The turret of an outdoor robot holds hydraulic valves and their electronics. Its back must close against rain splash and knocks, and open fully for service. 10 a year.

Datum: the middle of the opening's upper edge; distances are measured down the back, which is one flat plane.
- Two upright steel plates, 8 mm thick, end in this plane; their middles lie 85 mm to either side.
- Side panels bound the opening. Their inner faces lie 94 mm from the middle at the top, spread evenly to 140 mm at 325 mm down, and run straight from there.
- Inside each side panel a 6 mm steel frame ends in the plane of the back, from 5 to 304 mm down.
- The turret's base plate, 15 mm thick, reaches this plane 358 mm down, over the opening's whole width.
- The robot's deck passes 380 mm down, and the turret turns over it.
- A knock or a knee: 200 N anywhere between the upright plates.
- The valves inside are sealed; the cover needn't be watertight.

Because the back is one plane, the cover can be a flat sheet without a fold: laser cut from 2 mm S355 and painted.

Its outline keeps 0.5 mm from the side panels. It is 188 mm wide at the top, 279 mm from 325 mm down, and ends at 373 mm. That leaves 7 mm over the deck for the turning turret.

The two upright plates hold the cover; the frames and the base plate only back its rim. Six screws go straight into the upright plates' edges: M4, 85 mm to either side, at 25, 180 and 335 mm down. M4 leaves 2 mm of steel on each side in an 8 mm edge. With six screws out, the whole back is open.

If a strip 100 mm wide takes the 200 N between the plates, it bends with 8.5 N m: 127 MPa, far from a lasting dent. The lower corners overhang the screws by 54 mm, but the base plate behind them takes a push. Only the side edges between frame and base plate, from 304 to 358 mm down, have nothing behind them and can give a little when leaned on.

The model, in build123d:

```python
"""Rear tower cover."""

import math
from collections import namedtuple
from build123d import *

RIGHT, LEFT = SIDES = (-1, 1)
CLEARANCE = {3: 3.4, 4: 4.5, 5: 5.5, 6: 6.6, 8: 9, 10: 11, 12: 13.5}  # ISO 273, medium
TOWER_HALF = 142
BASE_Z = 497
CREASE_Z = 545
WAIST_Z = 870
SIDE_LEAN = 8
REAR_LEAN = 2.5
CHEEK_X = 81
CHEEK_T = 8
COVER_T = 2
EAR_REAR = 430
X, Y, Z = Vector(1, 0, 0), Vector(0, 1, 0), Vector(0, 0, 1)
BELOW = (Align.CENTER, Align.CENTER, Align.MAX)


def sin(degrees):
    return math.sin(math.radians(degrees))


def cos(degrees):
    return math.cos(math.radians(degrees))


def tan(degrees):
    return math.tan(math.radians(degrees))


def at(origin, z=Z, x=None):
    """A place, by its origin and the ways of its own z and x."""
    return Plane(origin, x_dir=x or (Y if abs(Vector(z).X) > 0.9 else X), z_dir=z).location


def on(place, spots, z=0):
    """Places on a piece's level z that look up."""
    return [place * Pos(x, y, z) for x, y in spots]


REAR_COVER = at((0, EAR_REAR, WAIST_Z), (0, cos(REAR_LEAN), sin(REAR_LEAN)))
Screws = namedtuple("Screws", "kind d length grip places")
BUTTON = "ISO7380"
SUNK = "ISO10642"
REAR_COVER_SCREWS = Screws(BUTTON, 4, 8, COVER_T, on(REAR_COVER, [(s * (CHEEK_X + CHEEK_T / 2), down) for s in SIDES for down in (25, 180, 335)], COVER_T))


def outline(*points):
    """A polygon; a third number rounds that corner."""
    if sum(a[0] * b[1] - b[0] * a[1] for a, b in zip(points, points[1:] + points[:1])) < 0:
        points = points[::-1]
    with BuildSketch(mode=Mode.PRIVATE) as sketch:
        Polygon(*[p[:2] for p in points], align=None)
        for p in points:
            if len(p) > 2:
                fillet(sketch.vertices().sort_by_distance((*p[:2], 0))[0], p[2])
    return sketch.sketch


def bore(places, diameter, depth):
    with Locations(*places):
        Cylinder(diameter / 2, depth, align=BELOW, mode=Mode.SUBTRACT)


def seen_from(place, row):
    return [place.inverse() * p for p in row.places]


def clear(place, *rows):
    """Clearance holes and countersinks for rows of screws, in the piece that stands at place."""
    for row in rows:
        bore(seen_from(place, row), CLEARANCE[row.d], row.length)
        if row.kind == SUNK:
            with Locations(*seen_from(place, row)):
                Cone(row.d / 2, 1.12 * row.d, 0.62 * row.d, align=BELOW, mode=Mode.SUBTRACT)


half, crease = TOWER_HALF - COVER_T - 0.5, WAIST_Z - CREASE_Z
edge = [(half - crease * tan(SIDE_LEAN), 1), (half, crease), (half, WAIST_Z - BASE_Z)]
with BuildPart() as cover:
    extrude(outline(*edge, *[(-x, y) for x, y in edge[::-1]]), COVER_T)
    clear(REAR_COVER, REAR_COVER_SCREWS)

result = cover.part
```
